Each suction pad of a glass lifter sits on a sliding arm, a 50 mm square tube reaching 685 mm from its heel to the pad's axis. This part guides it. From the guide's middle, the pad's axis travels between 393 and 782 mm, and a load of 690 N there may act across the arm. A locking plunger with an M16 thread enters from the hub's side at 265 mm toward the pad, held by a tapped boss that is welded to the outside of the guide. On the same side, 270 mm the other way, an 8 mm hose enters through a grommet with a 14 mm neck. A notch in the arm's heel, 33 mm long and 20 mm wide, clears the grommet when the arm is in. The arms are set by hand, indoors; 120 guides a year.

The arm's travel fixes the length. Fully in, its heel lies 292 mm behind the middle, so the guide must reach that far; made symmetrical, it is 584 mm long. Fully out, 195 mm of arm remains inside. The 690 N then puts about 340 N m on the mouth, which the heel resists with 1.7 kN.

A square tube stops the arm from turning and needs no keys or rollers. S355 hollow section of 60 x 60 x 4 mm has a 52 mm bore: 1 mm a side for paint, tube tolerance and an easy push. Such tube is welded lengthwise, and the bead inside can stand higher than that 1 mm and jam the arm, so the tube must be ordered with its inner bead removed. Even the full moment at the middle, 690 N x 782 mm, gives only 37 MPa.

Sawing and two drilled holes finish it. The 17 mm hole clears the plunger's thread, and the 14 mm one seats the grommet. Both are in the wall facing the hub, so one setting drills them.

The part in CadQuery (millimetres):

```python
"""Sleeve. Its mouth is at +X; the holes for plunger and hose are in the wall at -Y, which faces the hub."""

import cadquery as cq

SLEEVE = 60
SLEEVE_WALL = 4
SLEEVE_L = 584
PLUNGER_AT = 265
PLUNGER_HOLE = 17
HOSE_ENTRY = -270
GROMMET_HOLE = 14


def box_section(width, height, wall, length):
    """EN 10219 hollow section: the outer corner radius is twice the wall."""
    outer = (
        cq.Workplane("YZ")
        .rect(width, height)
        .extrude(length / 2, both=True)
        .edges("|X")
        .fillet(2 * wall)
    )
    inner = (
        cq.Workplane("YZ")
        .rect(width - 2 * wall, height - 2 * wall)
        .extrude(length / 2, both=True)
        .edges("|X")
        .fillet(wall)
    )
    return outer.cut(inner)


holes = (
    cq.Workplane("XZ")
    .moveTo(PLUNGER_AT, 0)
    .circle(PLUNGER_HOLE / 2)
    .moveTo(HOSE_ENTRY, 0)
    .circle(GROMMET_HOLE / 2)
    .extrude(SLEEVE)
)

result = box_section(SLEEVE, SLEEVE, SLEEVE_WALL, SLEEVE_L).cut(holes)
```
